The rear half of a toy robot's left arm, which a child swings by hand. 100,000 a year.

Datum: X outward from the robot's middle, Y up from the shoulder axis, Z forward, arm hanging.
- Torso: bore 18.3 across from X 32.2 to 36.25, with a 15 × 2 rubber ring at X 34.25. Stop faces stand 3.5 off the axis, X 25.3 to 28.6, for a swing of 0 to 90 degrees.
- Front half: the seam is at Z 0, but at Z −7 from Y −30 to −42, sloping back to 0 at Y −18.5 and −60. Its 5 mm posts at (49, 2) and (60, −46) end at Z 4.5 and −6.5. Screws 2.3 × 8, heads 4.4.
- Hand socket at (58, −62): neck 10.6, flange groove 14.2 across, 2.1 to 3.7 below, flats 11 apart in Z.
- A 5 mm lamp (flange 5.8 × 1) points down at the wrist; its wires run in a 4 mm sleeve, X 26 to 39.
- Forearm cover, 1.5 thick, pegs 2.4 at (62.5, −37.5) and (52, −49.5).
- Pull: 67 N outward, 80 below the axis.

This is a hollow shell with many small seats, so I mould it in ABS with walls of about 1.3 mm. The stepped seam follows the arm's widest line at the elbow, so both halves draw straight there. The front half's rim under the shoulder has its centre at Z −3. Carried on behind the seam, its half width would swell from 14.1 to 14.4 mm, and this half would catch in its mould by 0.3 mm. So I draw my half of the rim round a centre at Z 0, 14.08 in radius: it meets the front half's at the seam and narrows from there, and reaches 3.3 mm less far back.

The inboard end is half of a hollow spigot, 18 mm across in the 18.3 bore. A flange 22 across sits inside the torso and keeps the arm in. The ring's groove is 15 across and the wire hole 10. With both halves sharing the load, the pull gives 67 × 80 / 266 mm³ = 20 MPa there, about half of what ABS bears. The arm's inner face, on which the spigot stands, is a plate about 17 in radius. At 1.5 mm thick, the pull would bend it to about 67 × 80 / (17 × 1.5²) = 140 MPa, over three times what ABS bears. So I make it 4 mm, as thick as the spigot's own wall, which gives 67 × 80 / (17 × 4²) = 20 MPa. That takes both halves, so I ask the front half's designer for the same plate, 4 mm thick, grown into the arm's hollow. Only inside the 10 mm wire hole does a floor of 1.5 mm remain, which pinches the sleeve and leaves its end free. A lug 7 mm wide meets the stop faces.

Where the screws go, bosses receive the front posts 1.5 mm deep, which aligns the halves. Behind a 1.5 mm floor, the heads sit in 4.9 wells. The wrist ends in half a flanged stub with a flat against turning, and a 6 mm seat for the lamp's flange. At the shoulder the halves pinch the sleeve to 3.3 mm, so a tug on the wires stops there.

The part in FreeCAD (millimetres):

```python
"""Arm back left."""

import math
import FreeCAD as App
import Part
from FreeCAD import Vector

WALL = 1.5
DRAFT = 1.5
TRIM = 1.5  # thickness of the forearm cover, called the guard below
SEAT = 0.05  # play behind the cover
FIT = 0.1  # play a side between mouldings that locate each other
RUN = 0.15  # and between those that run on each other
LEAD_IN = 0.4  # chamfer on posts, bores and sockets
FAR = 60  # beyond every shell


def oblong(x0, x1, y0, y1):
    return [(x0, y0), (x1, y0), (x1, y1), (x0, y1)]


TRUNK_WALL = 1.3
SOCKET_X = 35
SOCKET_WALL = 2.8
ARM_X = 36.45
FACE_WALL = 4  # the arm's inner face, which takes the pull from the spigot
ARM_PARTING = ((-100, 0), (-60, 0), (-42, -7), (-30, -7), (-18.5, 0), (30, 0))  # height, Z
UPPER_ARM = ((-44, 43.5, 64, -17.5, 3, 0.12, -7), (-36, 41, 62.5, -18.5, 2.2, 0.12, -7), (-28, 38.8, 60, -16.8, 3, 0.15, -6), (-20, 37.2, 57.3, -13.5, 5.2, 0.18, -1.5), (-10, 36.8, 54, -10, 7.4, 0.18, 0))
FOREARM = ((-64, 48, 67.5, -10.6, 8.1, 0.08, 0), (-54, 43.3, 70.2, -16.8, 9, 0.1, -2.5), (-45, 41, 71.3, -20.5, 9, 0.1, -6), (-35, 40.5, 69.8, -22, 7, 0.1, -7), (-25, 42, 65, -20, 2.6, 0.1, -7))
CUFF = [(36, -61.8), (78, -61.8), (78, -28.5), (63, -27.6), (52.8, -29.6), (49.3, -37.6, 6), (42, -42), (36, -43)]
GUARD = [(42, -66), (80, -66), (80, -23), (57.8, -23), (56, -38.7), (45, -47.4), (45.8, -58)]
GUARD_LAND = [(3.7, -46), (3.5, -53), (2, -56.6), (0, -58.2), (-3, -58.2), (-6.8, -56.6), (-12.9, -50), (-15.3, -46)]  # blunts the hidden side of the guard's edge
ELBOW_PAD = [(0, -60), (6.3, -59), (5.6, -45, 12), (-7, -34.5, 6), (-16, -41, 6), (-12, -52, 9)]  # seen from the side: Z, height
ELBOW_PLATE, ELBOW_PLATE_PROUD = [(2.6, -41), (-1, -58), (-20, -58), (-20, -30)], 0.35
BICEPS = [(45.8, -16, 7.2), (48.4, -22.9, 4.9), (46.8, -26.4, 4), (38.2, -27.6, 2.2), (37.2, -17, 6.5), (41, -26.8, 3.9), (41, -17, 7.4)]
TRICEPS = [(59.3, -21, -6.5), (62, -29, -8), (57, -30, -17), (54.5, -21, -14.5), (50, -21, -15), (51, -30, -18.5)]
PAULDRON = tuple((x, -top, under, back, front, 0, 0) for x, top, under, back, front in (  # rows along the shoulder's axis; the outer side falls away forward
    (33, 16.2, 16.2, -16.2, 16.2), (37, 18.2, 18.2, -18.3, 18.2), (43, 19.2, 19.2, -19.5, 19), (49, 18, 17.8, -19.2, 17), (54, 15.2, 14.4, -17.2, 12.9), (58, 10.9, 9.8, -13.6, 7.8), (60.4, 6.2, 5, -8.8, 3.4), (61.4, 2.4, 1.4, -3.4, 1)))
SHOULDER_GROOVE = oblong(53.5, 54.6, -22, 22)
SHOULDER_RIM_AT, SHOULDER_RIM_R, SHOULDER_RIM_TILT = (45, -16, 0), 14.08, 9  # widest at the seam, where it meets the front half's rim
CHEVRON = [(3.8, 4.5), (8.3, -6.8, 2), (-7, -6.6), (-3, 4)]  # seen from the side
WRIST_X, WRIST_Y = 58, -62
CLEAR_D = 2.5
POST_D = 5
WELL_D = 4.9
WELL_BOSS_D = 7.6
REGISTER, WELL_FLOOR = 1.5, 1.5  # a post enters the boss opposite by REGISTER
STAKE_D = 2.4
STAKE_HEAD_D = 4
LAMP_D = 5
LAMP_FLANGE_D = 5.8
LAMP_FLANGE_H = 1
O_RING_BORE = 15
O_RING_X = 34.25
GROOVE_W = 2.5
SPIGOT_R, SPIGOT_BORE_R, SPIGOT_X, FLANGE_R, FLANGE_T, LUG_HALF = 9, 5, 25.5, 11, 1.7, 3.5
FLANGE_X, GROOVE_R = SOCKET_X - SOCKET_WALL - 2 * RUN, O_RING_BORE / 2
SLEEVE_GRIP_D = 3.3
ARM_SCREWS = ((49, 2, 6), (60, -46, -5))
GUARD_STAKES = ((62.5, -37.5, -15), (52, -49.5, -12.5))
STUB_R, STUB_FLANGE_R, STUB_L, STUB_FLANGE_T = 5.2, 7, 3.6, 1.4
WRIST_LAMP_Y = -1.4
STUB_FLAT = 5.4  # flats on the wrist flange keep the hand from turning


def tan(degrees):
    return math.tan(math.radians(degrees))


def polar(radius, degrees):
    return radius * math.cos(math.radians(degrees)), radius * math.sin(math.radians(degrees))


def between(table, at):
    """The row of a table at a value of its first column, on a straight line between its neighbours."""
    a, b = next(((a, b) for a, b in zip(table, table[1:]) if at <= b[0]), table[-2:])
    return [p + (q - p) * (at - a[0]) / (b[0] - a[0]) for p, q in zip(a, b)]


def strides(rows):
    return [math.hypot(b[0] - a[0], max(abs(q - p) for p, q in zip(a[1:5], b[1:5]))) for a, b in zip(rows, rows[1:])]


def faired(rows, split=12):
    """Many rows on curves that pass through the given ones and never overshoot them."""
    steps = strides(rows)
    rates = [[(q - p) / h for p, q in zip(a, b)] for a, b, h in zip(rows, rows[1:], steps)]
    slopes = [rates[0], *([2 * p * q / (p + q) if p * q > 0 else 0 for p, q in zip(a, b)] for a, b in zip(rates, rates[1:])), rates[-1]]
    return [[(1 + 2 * t) * (1 - t) ** 2 * a + t * (1 - t) ** 2 * h * p + t * t * (3 - 2 * t) * b + t * t * (t - 1) * h * q
             for a, b, p, q in zip(rows[k], rows[k + 1], slopes[k], slopes[k + 1])]
            for k, h in enumerate(steps) for t in (i / split for i in range(split))] + [list(rows[-1])]


def grown(rows, by):
    """The rows of the surface that lies so far outside (inside, if negative)."""
    out = []
    for a, row, b in zip(rows[:1] + rows, rows, rows[1:] + rows[-1:]):
        slopes = [(b[i] - a[i]) / (b[0] - a[0]) * (-1) ** i for i in range(1, 5)]
        rise = -by * math.sin(math.atan(sum(slopes) / 4))
        if not out or row[0] + rise > out[-1][0] + 0.01:
            out.append([row[0] + rise, *(row[i] + (-1) ** i * (by * math.hypot(1, s) + s * rise) for i, s in enumerate(slopes, 1)), *row[5:]])
    low, high = max(out[0][0], rows[0][0] - by), min(out[-1][0], rows[-1][0] + by)
    return [between(out, low), *(r for r in out if low + 0.01 < r[0] < high - 0.01), between(out, high)]


def spline(points, start, end):
    """A smooth cubic through the points, one at each whole parameter, with the given derivatives at its ends."""
    last = len(points) - 1
    slopes = [start, *((b - a) * 0.5 for a, b in zip(points, points[2:])), end]
    for _ in range(30):  # settles on equal curvature either side of each point
        for i in range(1, last):
            slopes[i] = ((points[i + 1] - points[i - 1]) * 3 - slopes[i - 1] - slopes[i + 1]) * 0.25
    poles = [points[0], points[0] + start * (1 / 3)]
    for i in range(1, last):
        poles.append((points[i] + slopes[i] * (1 / 3)) * 2 - points[i + 1] + slopes[i + 1] * (1 / 3))
    poles += [points[-1] - end * (1 / 3), points[-1]]
    curve = Part.BSplineCurve()
    curve.buildFromPolesMultsKnots(poles, [4] + [1] * (last - 1) + [4], [float(k) for k in range(last + 1)], False, 3)
    return curve.toShape()


def ring_at(y, x0, x1, z0, z1, full, mid):
    """One section of a body, widest at Z = mid. full: 0 an ellipse, 0.4 nearly a rectangle."""
    def spot(t):
        c, s = math.cos(t), math.sin(t)
        return Vector((x0 + x1) / 2 + (x1 - x0) / 2 * c * (1 + full * s * s), y, mid + (z1 - mid if s > 0 else mid - z0) * s * (1 + full * c * c))
    step = math.pi / 8
    return Part.Wire([spline([spot(k * step) for k in range(a, a + 9)],
                             *((spot(k * step + 1e-4) - spot(k * step - 1e-4)) * (step / 2e-4) for k in (a, a + 8))) for a in (2, 10)])


def body(rows, grow=0.0):
    """A smooth solid along Y through rows (y, x0, x1, z0, z1, full, mid), or its skin moved out or in by grow."""
    fine = grown(faired(rows), grow) if grow else faired(rows)
    steps = strides(fine)
    table = [[sum(steps[:i]), *row] for i, row in enumerate(fine)]
    count = 2 * len(rows)
    return Part.makeLoft([ring_at(*between(table, table[-1][0] * k / count)[1:]) for k in range(count + 1)], True, False, False, 8)


def outline(points, z, grow=0.0):
    """A closed wire through corners (x, y) or (x, y, radius) at a height, or at z(y), moved outward by grow."""
    spots = [Vector(p[0], p[1], 0) for p in points]
    hand = math.copysign(1, sum(a.cross(b).z for a, b in zip(spots, spots[1:] + spots[:1])))
    lift = lambda v: v + Vector(0, 0, z(v.y) if callable(z) else z)
    corners = []
    for point, before, here, after in zip(points, spots[-1:] + spots, spots, spots[1:] + spots[:1]):
        a, b = (here - before).normalize(), (after - here).normalize()
        turn = math.atan2(a.cross(b).z, a.dot(b))
        here = here + (a + b).cross(Vector(0, 0, hand)) * (grow / (1 + a.dot(b)))
        if len(point) == 2:
            corners.append([lift(here)])
            continue
        radius = max(point[2] + grow * hand * math.copysign(1, turn), 0.15)
        reach = radius * abs(math.tan(turn / 2))
        corners.append([lift(v) for v in (here - a * reach, here + (b - a).normalize() * (radius * (1 / math.cos(turn / 2) - 1)), here + b * reach)])
    edges = []
    for corner, following in zip(corners, corners[1:] + corners[:1]):
        if len(corner) == 3:
            edges.append(Part.Arc(*corner).toShape())
        edges.append(Part.LineSegment(corner[-1], following[0]).toShape())
    return Part.Wire(edges)


def slab(points, back, front, grow=0.0, draft=DRAFT, mid=0.0):
    """An outline drawn both ways from the parting, narrowing by the draft."""
    return Part.makeLoft([outline(points, back, grow - abs(back) * tan(draft)), outline(points, mid, grow), outline(points, front, grow - front * tan(draft))], True, True)


def block(x0, x1, y0, y1, z0, z1):
    return Part.makeBox(abs(x1 - x0), abs(y1 - y0), abs(z1 - z0), Vector(min(x0, x1), min(y0, y1), min(z0, z1)))


def peg(x, y, z0, z1, d, draft=0.6):
    """A round post or hole that is d across at z1 and widens toward z0."""
    at, way, length = Vector(x, y, z0), Vector(0, 0, math.copysign(1, z1 - z0)), abs(z1 - z0)
    if draft:
        post = Part.makeCone(d / 2 + length * tan(draft), d / 2, length, at, way)
    else:
        post = Part.makeCylinder(d / 2, length, at, way)
    return post.rotated(at, Vector(0, 0, 1), 53)


def turned(profile, at=(0, 0, 0), along=(0, 0, 1)):
    """A solid of revolution from corners (radius, length) or (radius, length, corner radius). A coned end keeps a small flat."""
    at, way, points = Vector(*at), Vector(*along).normalize(), list(profile)
    if points[0][1] != points[1][1]:
        points[1:1] = [(0.7, points[0][1])]
    if points[-1][1] != points[-2][1]:
        points[-1:-1] = [(0.7, points[-1][1])]
    across = way.cross(Vector(0.5, 0.6, 0.7)).normalize()
    face = Part.Face(outline(points, 0))
    face.Placement = App.Placement(at, App.Rotation(across, way, across.cross(way)))
    return face.revolve(at, way, 360)


def bore(x, y, mouth, floor, d, draft=0.0, lead=LEAD_IN):
    """A hole with a lead-in, that is d across at its mouth."""
    depth, r = abs(floor - mouth), d / 2
    return turned([(0, -0.2), (r + lead + 0.2, -0.2), (r, lead), (r - depth * tan(draft), depth), (0, depth)], (x, y, mouth), (0, 0, floor - mouth))


def facet(spots, normal):
    """The convex face around points that lie in one plane."""
    corners = [min(spots, key=lambda p: (p.x, p.y, p.z))]
    while True:
        here = following = corners[-1]
        for p in spots:
            turn = (following - here).cross(p - here).dot(normal)
            if turn < -1e-9 or (abs(turn) <= 1e-9 and (p - here).Length > (following - here).Length):
                following = p
        if following is corners[0]:
            return Part.Face(Part.makePolygon(corners + corners[:1]))
        corners.append(following)


def hull(points):
    """The convex solid around the points."""
    spots = [Vector(*p) for p in points]
    planes = {}
    for i, a in enumerate(spots):
        for j, b in enumerate(spots[i + 1:], i + 1):
            for c in spots[j + 1:]:
                normal = (b - a).cross(c - a)
                if normal.Length < 1e-6:
                    continue
                normal.normalize()
                heights = [(p - a).dot(normal) for p in spots]
                if max(heights) > 1e-6:
                    if min(heights) < -1e-6:
                        continue
                    normal = normal * -1
                planes[frozenset(n for n, h in enumerate(heights) if abs(h) <= 1e-6)] = normal
    return Part.Solid(Part.Shell([facet([spots[n] for n in sorted(on)], normal) for on, normal in planes.items()]))


def relief(points, root=0.0, draft=DRAFT):
    """A faceted lump through the points, whose flanks spread by the draft down to Z = root."""
    return hull([*points, *((x + i * abs(z - root) * tan(draft), y + j * abs(z - root) * tan(draft), root) for x, y, z in points for i in (-1, 1) for j in (-1, 1))])


def sideways(points, x0, x1, grow=0.0):
    """An outline seen from the side, (Z, height), drawn along X."""
    return Part.Face(outline(points, -x0, grow)).extrude(Vector(0, 0, x0 - x1)).rotated(Vector(0, 0, 0), Vector(0, 1, 0), -90)


def well_bosses(screws):
    return [peg(x, y, -FAR, z, WELL_BOSS_D) for x, y, z in screws]


def head_seat(z):
    return z - REGISTER - WELL_FLOOR


def wells(screws):
    """For each screw: the well for its head, the hole for its shank and the register for the post opposite."""
    return [cut for x, y, z in screws for cut in (peg(x, y, -FAR, head_seat(z), WELL_D), peg(x, y, z - 4, z - 0.5, CLEAR_D, 0), bore(x, y, z, z - REGISTER, POST_D + 2 * FIT + 0.05, 1))]


def stake_seats(stakes, side=1):
    return [peg(x, y, side * FAR, z, STAKE_HEAD_D + 1, 1) for x, y, z in stakes]


def stake_holes(stakes, side=1):
    return [peg(x, y, z + side * 14, z - side * 0.5, STAKE_D + 2 * FIT) for x, y, z in stakes]


def arm_parting(y):
    return between(ARM_PARTING, y)[1]


def arm_side(side):
    """All that lies before (1) or behind (-1) the arm's cranked parting."""
    return sideways([*((z, y) for y, z in ARM_PARTING), (side * FAR, ARM_PARTING[-1][0]), (side * FAR, ARM_PARTING[0][0])], -20, 130)


def elbow_pad_zone():
    return sideways(ELBOW_PAD, WRIST_X, 80)


def cuff_zone(grow=0.0):
    return slab(CUFF, -30, 16, grow, mid=arm_parting)


def guard_zone(grow=0.0):
    return slab(GUARD, -30, 16, grow, -DRAFT, arm_parting)


def inboard_of(x):
    """All that lies inboard of the shoulder's inner face, which leans out by the draft."""
    return slab(oblong(10, x, -32, 30), -30, 30, draft=-0.7)


def wrist_stub():
    """The flanged stub that a hand closes round, drawn from the middle of the wrist."""
    r, low, high = STUB_FLANGE_R, -STUB_L, STUB_FLANGE_T - STUB_L
    stub = turned([(0, low - 0.15), (r, low + 0.1), (r, high - 0.05), (STUB_R, high), (STUB_R, 1), (0, 1)], along=(0, 1, 0))
    return stub.common(block(-9, 9, -9, 9, -STUB_FLAT, STUB_FLAT))


def pauldron(grow=0.0):
    return body(PAULDRON, grow).rotated(Vector(0, 0, 0), Vector(0, 0, 1), -90)


def spigot():
    """Turns in the torso's bore on two lands, with the ring's groove between them. Inside the torso it has a flange, and on each half a lug that meets the stops"""
    back, (low, high) = FLANGE_X - FLANGE_T, (O_RING_X + way * GROOVE_W / 2 for way in (-1, 1))
    profile = [(0, SPIGOT_X - 0.2), (GROOVE_R, SPIGOT_X), (GROOVE_R, back - 0.1), (FLANGE_R, back), (FLANGE_R, FLANGE_X - LEAD_IN), (FLANGE_R - LEAD_IN, FLANGE_X), (SPIGOT_R, FLANGE_X + 0.05),
               (SPIGOT_R, low - 0.05), (GROOVE_R, low), (GROOVE_R, high), (SPIGOT_R, high + 0.05), (SPIGOT_R, ARM_X + 1), (0, ARM_X + 1)]
    lugs = slab(oblong(SPIGOT_X, back + 0.6, -LUG_HALF, LUG_HALF), -12, 12, 0.1, 0.6).common(turned(oblong(0, FLANGE_R - 0.1, SPIGOT_X + 0.1, FLANGE_X), along=(1, 0, 0)))
    return turned(profile, along=(1, 0, 0)).fuse(lugs)


def arm_skin():
    r = SHOULDER_RIM_R
    arm = pauldron()
    arm = arm.cut(slab(SHOULDER_GROOVE, -22, 22, draft=-0.7).cut(pauldron(-0.45)))
    arm = arm.fuse(pauldron(0.6).common(sideways(CHEVRON, 55.5, 70)))
    arm = arm.fuse(turned([(0, -1.3), (r, -0.9, 0.7), (r, 0.8, 0.6), (r - 1.3, 1), (r - 1.5, 4), (0, 4)], SHOULDER_RIM_AT, (*polar(1, 90 + SHOULDER_RIM_TILT), 0)))
    arm = arm.fuse(body(UPPER_ARM))
    arm = arm.fuse([relief(BICEPS, -7), relief(TRICEPS).common(arm_side(-1))])
    arm = arm.cut(inboard_of(ARM_X))
    arm = arm.fuse(body(FOREARM, -0.1).common(cuff_zone()))
    arm = arm.fuse(body(FOREARM, ELBOW_PLATE_PROUD - 0.1).common(elbow_pad_zone()).common(sideways(ELBOW_PLATE, WRIST_X, 80)))
    guard = guard_zone(FIT).common(body(FOREARM, 0.5)).common(cuff_zone(0.2))
    arm = arm.cut(guard.cut(elbow_pad_zone()).cut(body(FOREARM, -TRIM - SEAT)).cut(sideways(GUARD_LAND, 40, 49, -FIT)))
    arm = arm.fuse(spigot())
    return arm.fuse(wrist_stub().translated(Vector(WRIST_X, WRIST_Y, 0)))


def arm_room():
    rib = slab(SHOULDER_GROOVE, -22, 22, WALL - 0.6, -0.7)
    room = pauldron(-0.3 - WALL).fuse(pauldron(-TRUNK_WALL).cut(rib))
    room = room.fuse(body(UPPER_ARM, -TRUNK_WALL))
    room = room.cut(inboard_of(ARM_X + FACE_WALL))
    room = room.fuse(body(FOREARM, -TRIM - SEAT - TRUNK_WALL).common(cuff_zone(-WALL)))
    elbow = body(FOREARM, -0.1 - TRUNK_WALL).common(cuff_zone(-WALL)).common(slab(oblong(30, 80, -45.5, -20), -30, 16, mid=-7))
    room = room.fuse(elbow.cut(guard_zone(TRUNK_WALL + FIT)))
    mouth, hole, grip, floor = SPIGOT_X - 0.8, SPIGOT_BORE_R, SLEEVE_GRIP_D / 2, ARM_X
    pinch, end = ARM_X + WALL, ARM_X + FACE_WALL + 1  # behind the pinch the hole opens out again, clear of the sleeve's end
    room = room.fuse(turned([(0, mouth), (hole, mouth), (hole, floor - 0.2), (grip, floor), (grip, pinch), (hole, pinch + 0.2), (hole, end), (0, end)], along=(1, 0, 0)))
    room = room.fuse(slab(oblong(SPIGOT_X, FLANGE_X, -LUG_HALF, LUG_HALF), 2 - FLANGE_R, FLANGE_R - 2, -1.8, 1))  # cores the lugs
    seat, neck = LAMP_FLANGE_D / 2 + FIT, LAMP_D / 2 + FIT
    top, low = WRIST_LAMP_Y + FIT, WRIST_LAMP_Y - LAMP_FLANGE_H - FIT
    lamp = [(0, 4), (2.2, 4), (2.2, top), (seat, top), (seat, low), (neck, low), (neck, -STUB_L - 0.6), (0, -STUB_L - 0.6)]
    return room.fuse(turned(lamp, (WRIST_X, WRIST_Y, 0), (0, 1, 0)))


def make_arm_back_left():
    hollow = arm_side(1).fuse(arm_room()).cut([*well_bosses(ARM_SCREWS), *stake_seats(GUARD_STAKES, -1)])
    arm = arm_skin().cut(hollow)
    arm = arm.cut([*wells(ARM_SCREWS), *stake_holes(GUARD_STAKES, -1)])
    return arm.removeSplitter()


result = make_arm_back_left()
Part.show(result)
```
